This is the board a toddler sits on, and it holds a ride-on toy's two sides apart. 400 a year, indoors.

Datum: the middle of the seat's top, which is flush with the sides. The sides are 9 mm thick and 170 mm apart inside. Each has a groove 8 mm wide, 3 mm deep and 440 mm long, centred 9 mm below the top. 6 x 50 mm wood screws come through the sides at that height, at 0 and ±175 mm along.

A handle post stands on the midline, its 68 x 18 mm foot centred 176 mm forward, with screws 161 and 191 mm forward. A backrest with a 160 x 18 mm foot stands across the seat, centred 199 mm back, with screws 55 mm either side. Those four are 6 mm countersunk screws from below, and toys slide in underneath.

Test load: 560 N.

I use 18 mm plywood, routed and painted. Its mid-plane then lies on the groove. If only a 100 mm strip carried the 560 N across the 170 mm span, bending would be 23.8 N·m, or 4.4 MPa.

The board is 420 mm long, which just takes the post's foot at one end and leaves 2 mm behind the backrest at the other.

Each long edge has a tongue 7.8 mm thick, 175 mm across the pair. That leaves 0.5 mm at the bottom of each groove, so the shoulders close against the sides and set the width. Pilot holes of 4.5 mm run 46 mm into the edges at mid-thickness, 2 mm past the screws' points. They are bored in a jig.

The four holes for post and backrest are countersunk from below, so no head catches a toy.

CAD program (CadQuery, mm):

```python
"""Seat. The origin is the middle of its underside, 18 mm below the brief's datum; forward is -X and up is +Z."""

import cadquery as cq

PLY = 9  # sides
BOARD = 18  # seat, post and backrest
EASE = 1  # broken edges at the board's ends
FRAME_TOP = 247
BODY_W = 170
SEAT_L, SEAT_SCREW_X = 420, 175
GROOVE_DEPTH, TONGUE_T = 3, 7.8
POST_L = 68
BACK_INSET = 2
POST_SCREW_PITCH, BACK_SCREW_PITCH = 30, 110
END_ROOM = 0.5
SINK_D = 12.6
WOOD_SCREW_L = 50
CLEAR_D, PILOT_D, PILOT_PAST = 6.6, 4.5, 2
POST_X = (POST_L - SEAT_L) / 2
BACK_X = (SEAT_L - BOARD) / 2 - BACK_INSET
TONGUED_W = BODY_W + 2 * (GROOVE_DEPTH - END_ROOM)
SIDES = (-1, 1)
SEAT_SCREWS = [(k * SEAT_SCREW_X, FRAME_TOP - BOARD / 2) for k in (-1, 0, 1)]
POST_SCREWS = [(POST_X + k * POST_SCREW_PITCH / 2, 0) for k in SIDES]
BACK_SCREWS = [(BACK_X, k * BACK_SCREW_PITCH / 2) for k in SIDES]
SIDE_PILOT = WOOD_SCREW_L - PLY + GROOVE_DEPTH + PILOT_PAST


def cross_board(length, screws):
    """A board between the sides, with eased ends, and a tongue and pilot holes in each long edge."""
    tongue = cq.Workplane("XY", origin=(0, 0, BOARD / 2)).box(length, TONGUED_W, TONGUE_T)
    board = (
        cq.Workplane("XY")
        .box(length, BODY_W, BOARD, centered=(True, True, False))
        .edges("|Y")
        .fillet(EASE)
        .union(tongue)
    )
    for side in SIDES:
        edge = cq.Plane(origin=(0, side * TONGUED_W / 2, BOARD / 2), xDir=(1, 0, 0), normal=(0, side, 0))
        board = (
            board.copyWorkplane(cq.Workplane(edge))
            .pushPoints([(x, 0) for x, _ in screws])
            .hole(PILOT_D, SIDE_PILOT)
        )
    return board


underside = cq.Plane(origin=(0, 0, 0), xDir=(1, 0, 0), normal=(0, 0, -1))
seat = (
    cross_board(SEAT_L, SEAT_SCREWS)
    .copyWorkplane(cq.Workplane(underside))
    .pushPoints(POST_SCREWS + BACK_SCREWS)
    .cskHole(CLEAR_D, SINK_D, 90)
)

result = seat
```
